The upper load room of a delivery robot needs a wipeable lining, open toward its doors.

Datum: centre line, drive axle, room's middle height; (x, y, z) in mm, mirrored left and right.
- Clear inside: at least 380 wide and 290 high, from y = -150 to the doors.
- Outside limits: x = 199, z = ±155.
- Load: 10 kg, on rubber pads below at (90, 145) and (90, -10).
- Rear rail: face at y = -180, screws at x = 118, z = -123 and -43.
- Exhaust fans, 40 mm: x = 129, z = 5, front at y = -161.
- Ultraviolet (UV-C) lamp on the back: screws 130 apart at z = 124, lead at x = 30.
- Removable 4 mm divider on the centre line.
- Door arms swing through the sides at z = -20 to -14, from y = 81 forward; they're fitted from 8 mm higher.
- Screwdriver access: sides at (y 50, z -48); ceiling at (155, -7) and (155, 115).
- Spills must not run to the back.
- A lip seal, stuck along the floor's front edge, keeps spills off the door drives below.
- 3,000 a year.

A deep open box with bosses and collars suits injection moulding, drawn toward the doors. I use ASA because it bears ultraviolet better than ABS, but that is proven only for sunlight. The lamp's UV-C is harsher and can yellow and embrittle the surface, so sample plates must first stand the dose of the lamp's whole life.

The walls are 3 mm and open by 0.55° each toward the doors. That releases the core, and it also makes the floor fall forward, so on level ground a spill runs to the door end. It doesn't stay there when the robot pulls away: 1 m/s² outweighs this slope tenfold and sends the spill to the back for a moment. The back is closed for 140 mm above the floor, so the spill stays in the liner and returns, but the need to keep it from the back is missed. Whatever can spill must therefore ride in a loose tray with a 30 mm rim and two basins, one on each side of the divider. At 1 m/s² each still holds half a litre. The room is 390 x 300 mm at the mouth and still 384 x 292 at the back. The rear corners have a 2 mm radius and the other inside edges 1. Radii of 40 and 8 would be easier to wipe, but the corners would stop a square box 380 wide at y = -124, 26 too early, and the edges would clip one of 380 x 290 behind y = -77.

The slots for the door arms run out through the front edges of the sides, so they need no sliding cores. They are 8 mm taller than the swing needs, for fitting the door.

Floor, ceiling and back have no ribs for the divider: pairs of them, 12 mm proud, would leave 268 mm of height at the rear, 22 too little. The divider stands in a groove between the tray's basins instead. Its designer is asked for this tray, 383 mm wide and 300 deep, and to take 2 mm off the divider's foot for the tray's floor. For a full-size box, tray and divider come out together.

The shells must make room for the square rear corners. Above z = 110 these stand 8 mm out of the neck's shell, so its designer is asked to widen it by 16 mm on each side there, which covers its wall and a gap of 4 mm. The designers of the side and rear shells are asked to move the seam between them, with its step, back 4 mm. The liner doesn't fit without both changes, so its mould waits for them.

One miss of the clear size is left. The lamp stands 14 mm out from the back, so a box taller than 262 mm stops at y = -136. The brief asks for both the lamp there and the full depth. The lead engineer must choose between accepting this and sinking the lamp into the back, for which the sheet wall behind it has to change.
 Behind, bosses reach the rail, and round collars seat the fans, with slotted finger guards in front. The screwdriver holes are drilled after moulding.

The model, in CadQuery:

```python
"""Upper liner.

z counts from the ground, so the brief's datum lies at z = 768. The skin is the robot's outer surface, and the waist is the gap between its lower and upper room.
"""

import math
import cadquery as cq

SIDES = (1, -1)  # right, left
DOWN = (0, 0, -1)
AHEAD = (0, 1, 0)
WALL = 3
DRAFT = 0.6
WIDEST_Y = 10


def level(z, rear, front, half, full_rear=4.2, full_front=3.4):
    """A level row of the skin. A row is: rear y, rear z, front y, front z, half width, y of the widest line, fullness behind and in front."""
    return (rear, z, front, z, half, WIDEST_Y, full_rear, full_front)


TRUNK = (level(60, -255, 268, 224), level(130, -260, 272, 228), level(260, -261.5, 270, 229), level(460, -262, 262, 228.7), level(600, -259, 255, 228), level(750, -254, 245, 226.5),
         level(850, -250, 231, 223), level(935, -246, 204, 214), level(1020, -242, 156, 200))
HEAD = ((-161, 1015, 215, 906, 210, 29, 4.2, 3.4), (-146, 1060, 190, 959, 202, 22, 4.2, 3.5), (-119, 1071, 182, 968, 197, 31, 4.2, 3.7),
        (-72, 1080, 175, 974, 187, 51, 4.3, 4.1), (-37, 1075.5, 169, 979.5, 175, 66, 4.4, 4.4))
HEAD_TILT = 16
HEAD_PLANE = cq.Plane.XY(origin=(0, HEAD[1][0], HEAD[1][1])).rotated((-HEAD_TILT, 0, 0))  # top of the head band
CAP_SCREWS, CAP_SEAT = [(s * 155, y) for s in SIDES for y in (172, 244)], 2  # screws of the head's cap, in the tilted plane above; the ceiling's screwdriver holes follow from them
VENT_X = 129
VENT_Z = (510, 773)
SPRUE_D = 5
POST = 20
FRONT_POST = (209.5, 50)
REAR_POST = (178, -170)
SIDE_BOSS_Z = (330, 520, 720)
HEAD_STRAP = 4  # thickness of the brackets under neck and head cap
WAIST_Z = 588
ROOM_WIDTH, ROOM_HEIGHT, ROOM_BACK, LINER_DRAFT = 390, 300, -150, 0.55
ROOM_Z, ROOM_MOUTH = (408, 768), (150, 245)  # middle of each level; y at which width and height hold
LINER_SIDE_Y = ((168, 158), (156, 130))  # front edge of each liner's sides, below and above; they shade the hinge gaps from the lamp
RAIL_Z = (395, 685)
LINER_BOSSES = [(s * 118, z) for s in SIDES for z in (-40, 40)]
FAN_HOLES = 32
FAN_COLLAR = 8
LAMP_RISE, LAMP_HOLES, LAMP_LEAD_X = 124, 130, 30
SILL_INSET = 15
HINGE = (214, 91.5)  # close behind the skin, so that no gap for a finger opens along a leaf's upright edge
DOOR_LIFT = 8
FAR_ARM_AT = (284, 160)
ARM_PLATE = 6


def tan(degrees):
    return math.tan(math.radians(degrees))


def runs(rows):
    """How far along the skin each row lies."""
    marks = [0]
    for a, b in zip(rows, rows[1:]):
        marks.append(marks[-1] + (math.dist(a[:2], b[:2]) + math.dist(a[2:4], b[2:4])) / 2)
    return marks


def row_at(rows, run):
    """A row between the given ones, on curves that pass through them and never overshoot."""
    marks = runs(rows)
    k = min(max(sum(mark <= run for mark in marks) - 1, 0), len(rows) - 2)

    def rate(i):
        i = min(max(i, 0), len(rows) - 2)
        return [(b - a) / (marks[i + 1] - marks[i]) for a, b in zip(rows[i], rows[i + 1])]

    first, last = ([2 * p * q / (p + q) if p * q > 0 else 0 for p, q in zip(rate(i - 1), rate(i))] for i in (k, k + 1))
    step = marks[k + 1] - marks[k]
    t = (run - marks[k]) / step
    return [(1 - t) ** 2 * ((1 + 2 * t) * a + t * step * p) + t * t * ((3 - 2 * t) * b + (t - 1) * step * q) for a, b, p, q in zip(rows[k], rows[k + 1], first, last)]


def spot(row, angle):
    """The point of a row at an angle: 0 is its right side, 90 its front."""
    rear_y, rear_z, front_y, front_z, half, widest, full_rear, full_front = row
    c, s = math.cos(math.radians(angle)), math.sin(math.radians(angle))
    n, reach = (full_front, front_y - widest) if s > 0 else (full_rear, widest - rear_y)
    r = (abs(c) ** n + abs(s) ** n) ** (-1 / n)
    y = widest + reach * r * s
    return cq.Vector(half * r * c, y, rear_z + (front_z - rear_z) * (y - rear_y) / (front_y - rear_y))


def ring(row):
    """A closed outline along a row, as a front and a rear spline."""
    edges = []
    for start in (0, 180):
        angles = [start + 11.25 * k + 3 * math.sin(k * math.pi / 4) for k in range(17)]
        ends = [(spot(row, a + 0.5) - spot(row, a - 0.5)) * 13.6 for a in (angles[0], angles[-1])]
        edges.append(cq.Edge.makeSpline([spot(row, a % 360) for a in angles], tangents=ends, parameters=list(range(17)), scale=False))
    return cq.Wire.assembleEdges(edges)


def inset(row, by, z):
    """A level row made smaller all round and set at a height."""
    return (row[0] + by, z, row[2] - by, z, row[4] - by, *row[5:])


def trunk_row(z, rows=TRUNK):
    run = z - rows[0][1]
    for _ in range(4):
        run += z - row_at(rows, run)[1]
    return row_at(rows, run)


def peg(at, along, d, length, draft=0):
    """A pin, boss or hole of diameter d at its start, which narrows by its draft."""
    at, along = cq.Vector(at), cq.Vector(along)
    if draft:
        return cq.Solid.makeCone(d / 2, d / 2 - length * tan(draft), length, at, along)
    return cq.Solid.makeCylinder(d / 2, length, at, along)


def both_sides(corners):
    """The corners of a right half, followed by their mirror images."""
    return [*corners, *[(-u, *rest) for u, *rest in reversed(corners)]]


def across(corners, start=-300, end=300):
    """A side view (y, z) drawn out along x."""
    return cq.Workplane("YZ", origin=(start, 0, 0)).polyline(corners).close().extrude(end - start)


def boss(at, along, d, bore, length):
    """For a tapping screw, cored down to the wall."""
    return peg(at, along, d, length, -DRAFT).cut(peg(at, along, bore, length, DRAFT))


def liner_form(tier, grow):
    """The room of a level, which widens toward the doors, grown by a wall."""
    narrower, lower = ((y - ROOM_BACK) * tan(LINER_DRAFT) for y in ROOM_MOUTH)
    width, height = ROOM_WIDTH + 2 * (grow - narrower), ROOM_HEIGHT + 2 * (grow - lower)
    length = 450
    wider = 2 * length * tan(LINER_DRAFT)
    return (
        cq.Workplane(cq.Plane((0, ROOM_BACK - grow, ROOM_Z[tier]), (1, 0, 0), AHEAD))
        .rect(width, height)
        .workplane(offset=length)
        .rect(width + wider, height + wider)
        .loft(ruled=True)
        .faces("<Y").edges("|Z").fillet(2 + grow)  # so small that a square box of 380 x 290 reaches the back
        .faces("<Z or >Z").edges("not >Y").fillet(1 + grow)
    )


def liner_reach(tier):
    """How far a liner reaches: floor and ceiling follow the doors, the sides end ahead of the hinges."""
    (low, high), z = LINER_SIDE_Y[tier], ROOM_Z[tier]
    sides = across([(-300, z - 220), (low, z - 220), (low, z), (high, z + 150), (high, z + 220), (-300, z + 220)])
    floor = trunk_row(z - ROOM_HEIGHT / 2)
    rows = [inset(floor, SILL_INSET, z - h) for h in (210, 130)]
    rows.append(inset(trunk_row(z + 147), SILL_INSET + 14 * tier, z + 210))
    return sides.union(cq.Solid.makeLoft([ring(row) for row in rows], True))


def arm_slot(tier):
    """A slot in a liner's sides for the far door arms, which end flush with the room; the near ones lie in the waist."""
    z = WAIST_Z + FAR_ARM_AT[tier]
    low, high = z - 2, z + ARM_PLATE + 2 + DOOR_LIFT
    return across([(HINGE[1] - 11, low), (190, low - 2), (190, high + 2), (HINGE[1] - 11, high)])


def driver_holes(tier):
    """Ways (place outside the wall, direction, diameter) for the screws of the side shells and the head, which are driven from the room."""
    z = ROOM_Z[tier]
    sides = [((s * (ROOM_WIDTH / 2 + WALL), FRONT_POST[1], h), (-s, 0, 0), 7) for s in SIDES for h in SIDE_BOSS_Z if abs(h - z) < ROOM_HEIGHT / 2]
    return sides + [((x, y, z + ROOM_HEIGHT / 2 + WALL), DOWN, 9) for x, y in HEAD_FEET]


HEAD_BRACKET_TOP = [HEAD_PLANE.toWorldCoords((0, y, CAP_SEAT - HEAD_STRAP / 2)).toTuple()[1:] for y in (CAP_SCREWS[0][1] - 14, CAP_SCREWS[1][1] + 14)]
HEAD_FEET = both_sides([(CAP_SCREWS[0][0], HEAD_BRACKET_TOP[0][0] - 13), (CAP_SCREWS[0][0], HEAD_BRACKET_TOP[1][0] + 13)])
tier = 1

back, seat = ROOM_BACK - WALL, REAR_POST[1] - POST / 2
fans = [cq.Vector(s * VENT_X, back - FAN_COLLAR, VENT_Z[tier]) for s in SIDES]
fan_bosses = [at + cq.Vector(k, 0, k) * (FAN_HOLES / 2) for at in fans for k in SIDES]
rail_bosses = [(x, seat, RAIL_Z[tier] + z) for x, z in LINER_BOSSES]

bosses = [boss(at, AHEAD, 8, 3.4, back - seat + 1) for at in rail_bosses] + [boss(at, AHEAD, 6.5, 2.3, FAN_COLLAR + 1) for at in fan_bosses]
collars = [peg(at, AHEAD, 40, FAN_COLLAR + 1, -1).cut(peg(at, AHEAD, 37, FAN_COLLAR + 1, 1)) for at in fans]
part = (
    liner_form(tier, WALL)
    .intersect(liner_reach(tier))
    .union(cq.Workplane().newObject(bosses))
    .union(cq.Workplane().newObject(collars))
    .cut(liner_form(tier, 0))
)

lamp_z = ROOM_Z[tier] + LAMP_RISE
back_holes = (
    cq.Workplane("XZ", origin=(0, ROOM_BACK, 0))
    .pushPoints([(at.x, at.z + h) for at in fans for h in (-9, -3, 3, 9)])  # finger guard for each fan
    .slot2D(28, 3.5)
    .pushPoints([(s * LAMP_HOLES / 2, lamp_z) for s in SIDES])  # the lamp's screws and lead
    .circle(1.7)
    .pushPoints([(LAMP_LEAD_X, lamp_z)])
    .circle(4)
    .extrude(WALL)
)
part = part.cut(back_holes).cut(arm_slot(tier))
part = part.cut(peg((0, back, ROOM_Z[tier]), AHEAD, SPRUE_D, WALL))  # where the sprue stood
for place, way, d in driver_holes(tier):
    part = part.cut(peg(cq.Vector(place) + cq.Vector(way) * (3 * WALL), -cq.Vector(way), d, 3 * WALL))

result = part
```
